We need the second wheel of a servo's gear train. It turns round a fixed hood that rises inside it, and carries its own output pinion on top.

Heights are from the top face of the wheel below.
- Driving pinion: 11 teeth, module 0.3, 20°, shift +0.4, at 9.15 mm centres, teeth from 0 to 1.95 mm.
- On that same axis above 2.0 mm: another pinion, 6.4 mm across, then a wheel from 7.0 mm.
- Hood: 7.8 mm across, concentric with our wheel, top at 4.1 mm. On it a thrust pad, 3.2 mm across, rises to 4.3 mm under the carried pinion's end.
- Carried pinion: 12 teeth, module 0.3, shift +0.4, its end turned to 3.9 mm. This end sits from 4.35 to 6.6 mm and runs on the pin.

It must turn 4.55 times slower than its driver. Torque 0.3 N m at stall, 833 rpm. 20,000 a year.

The hood fills the middle, so the wheel becomes a hat: teeth on a low brim, the pinion's seat in a high roof.

The ratio gives 50 teeth, shifted −0.4 to suit the driver, 15.4 mm across. The brim is 1.2 mm thick, within the driver's teeth and below the upper pinion. The bore is 8.4 mm, 0.3 mm clear of the hood all round. The outside is 10.6 mm, which passes the 6.4 mm pinion with 0.65 mm to spare and leaves a 1.1 mm wall.

The roof is 2.25 mm thick, the full length of the pinion's end. It is broached to the same tooth form, 0.03 mm tight, so the teeth carry the torque and the press removes play.

At stall the brim sees 300 / 7.5 = 40 N. I turn, broach and hob it from 16MnCr5 and case-harden the brim alone, since the roof must take a press fit.

CAD program (FreeCAD, mm):

```python
"""Wheel 2. z = 0 is the brim's underside, 0.45 mm above the top face of the wheel below."""

import math
import FreeCAD as App
import Part
from FreeCAD import Vector

LEAD_IN = 0.3
STAGE_2 = (0.3, 11, 50)
STAGE_3 = (0.3, 12, 49)
PRESSURE_ANGLE, SHIFT, ROOT_R = 20, 0.4, 0.38  # pinions are shifted out, wheels in; shift and root radius in modules
BACKLASH = 0.01  # off each gear's teeth


def pinion_of(stage):
    return stage[0], stage[1], SHIFT


def wheel_of(stage):
    return stage[0], stage[2], -SHIFT


def tip_d(gear):
    module, teeth, shift = gear
    return module * (teeth + 2 + 2 * shift)


def root_d(gear):
    return tip_d(gear) - 4.5 * gear[0]


def mesh_turn(stage):
    """Turns a wheel so that a gap faces +x."""
    return 180 / stage[2]


PRESS = 0.03
WHEEL_2_T = 1.2
STUB_2 = (3.9, 3.35)
HAT_D, HAT_H, HAT_BORE, HAT_ROOF = 10.6, 6.15, 8.4, 2.25


def polar(radius, degrees):
    return Vector(radius * math.cos(math.radians(degrees)), radius * math.sin(math.radians(degrees)), 0)


def radius_arc(start, end, radius):
    """The short arc between two points; it bulges to the left of its way if radius is positive, else to the right."""
    chord = end - start
    sagitta = abs(radius) - math.sqrt(radius**2 - (chord.Length / 2) ** 2)
    left = Vector(-chord.y, chord.x, 0) * (1 / chord.Length)
    middle = (start + end) * 0.5 + left * math.copysign(sagitta, radius)
    return Part.Arc(start, middle, end).toShape()


def flank(gear, top_d=None, bottom_d=None):
    """Radius and half angle of a tooth's side, from the top of its root radius (or from bottom_d) to its tip."""
    module, teeth, shift = gear
    alpha, pitch_r = math.radians(PRESSURE_ANGLE), module * teeth / 2
    base_r, top_r = pitch_r * math.cos(alpha), (top_d or tip_d(gear)) / 2
    foot_r = bottom_d / 2 if bottom_d else root_d(gear) / 2 + ROOT_R * module
    thick = module * (math.pi / 2 + 2 * shift * math.tan(alpha)) - BACKLASH

    def half_angle(radius):
        roll = math.acos(min(base_r / radius, 1))
        return math.degrees(thick / (2 * pitch_r) + math.tan(alpha) - alpha - math.tan(roll) + roll)

    return [(r, half_angle(r)) for r in (foot_r + (top_r - foot_r) * k / 4 for k in range(5))]


def teeth_outline(gear, top_d=None, bottom_d=None, turn=0):
    """Involute teeth all round, the first centred on +x; their roots are rounded unless they are cut off at bottom_d."""
    side, step = flank(gear, top_d, bottom_d), 360 / gear[1]
    foot, top, blend = side[0], side[-1], 0 if bottom_d else ROOT_R * gear[0]
    root = foot[0] - blend, foot[1] + math.degrees(blend / foot[0])
    right, left = [], []  # each from the tip down
    for hand, edges in ((-1, right), (1, left)):
        curve = Part.BSplineCurve()
        curve.interpolate([polar(r, hand * half) for r, half in side])
        edges.append(curve.toShape())
        if blend:
            edges.append(radius_arc(*(polar(r, hand * half) for r, half in (foot, root)), hand * blend))
    tip = Part.Arc(*(polar(top[0], hand * top[1]) for hand in (-1, 0, 1))).toShape()
    gap = Part.Arc(*(polar(root[0], angle) for angle in (root[1], step / 2, step - root[1]))).toShape()
    tooth = right[::-1] + [tip] + left + [gap]
    outline = [
        edge.rotated(Vector(0, 0, 0), Vector(0, 0, 1), turn + k * step) for k in range(gear[1]) for edge in tooth
    ]
    return Part.Face(Part.Wire(outline))


def stub_hole(stage, next_stage, stub_d, pilot):
    """The broached hole of a stage's wheel, which grips the next stage's pinion."""
    return teeth_outline(pinion_of(next_stage), stub_d - PRESS, pilot, turn=-mesh_turn(stage))


hat = Part.makeCylinder(HAT_D / 2, HAT_H)
hat = hat.makeChamfer(LEAD_IN, [e for e in hat.Edges if e.CenterOfMass.z > HAT_H - LEAD_IN])

wheel = teeth_outline(wheel_of(STAGE_2)).extrude(Vector(0, 0, WHEEL_2_T))
wheel = wheel.fuse(hat).removeSplitter()
wheel = wheel.cut(Part.makeCylinder(HAT_BORE / 2, HAT_H - HAT_ROOF))
wheel = wheel.cut(stub_hole(STAGE_2, STAGE_3, *STUB_2).extrude(Vector(0, 0, HAT_H)))

result = wheel.removeSplitter()
Part.show(result)
```
